A toy clothespin works a linkage that is damaged if the pin opens too far. This part, fixed to the upper handle, ends the squeeze.

- The inner faces of both handles are flat, 10 mm wide, and run straight out from the pivot axis to 29 mm. They stand 16.1° apart at rest.
- The squeeze must end with the faces 11.9° apart.
- The finger presses between 19 and 29 mm from the pivot, with up to 70 N and not always on the centre line.
- A wire end comes through the upper handle's inner face 18 mm from the pivot and must stay clear.
- Indoor use; 200 a year.

The stop has to fill an 11.9° wedge between two flat faces, so it is a wedge itself. Its sole then lands flat instead of on an edge.

I place it 20 to 26 mm from the pivot, under the finger and clear of the wire end. A hard pinch then passes straight through and hardly bends the handle. At those distances the wedge is 20 x tan 11.9° = 4.2 mm and 26 x tan 11.9° = 5.5 mm high.

It is 8 mm wide, so a pinch off centre still has support. The pressure is 70 / (6 x 8) = 1.5 MPa, which bamboo carries easily.

A bamboo strip is planed and bevelled to the wedge section, sawn into 8 mm lengths and tumbled. The angle is set once for the whole strip. The sole's height matters most, since 0.1 mm there shifts the end of the squeeze by about 0.25°.

CAD program (CadQuery, mm):

```python
"""Handle stop. A wedge whose sole lands flat on the lower handle.

The origin lies on the upper handle's inner face, 23 mm from the pivot axis and level with one flank.
x runs along that face away from the pivot, y away from the lower handle, and z across the handle.
"""

from math import atan2, degrees, radians, tan
import cadquery as cq

PIN_L = 72
HALF_T = 5.5
TIP_T = 1.4
COIL_X = 43
STOP_R, STOP_L, STOP_W = 23, 6, 8  # from the pivot to its middle; length; width, against a pinch off centre
SQUEEZE = 4.2
TAPER = degrees(atan2(HALF_T - TIP_T, PIN_L - COIL_X))
STOP_SLOPE = tan(radians(2 * TAPER - SQUEEZE))

ends = (-STOP_L / 2, STOP_L / 2)
stop = (
    cq.Workplane("XY")
    .polyline([(x, -(STOP_R + x) * STOP_SLOPE) for x in ends] + [(-x, 0) for x in ends])
    .close()
    .extrude(STOP_W)
)

result = stop
```
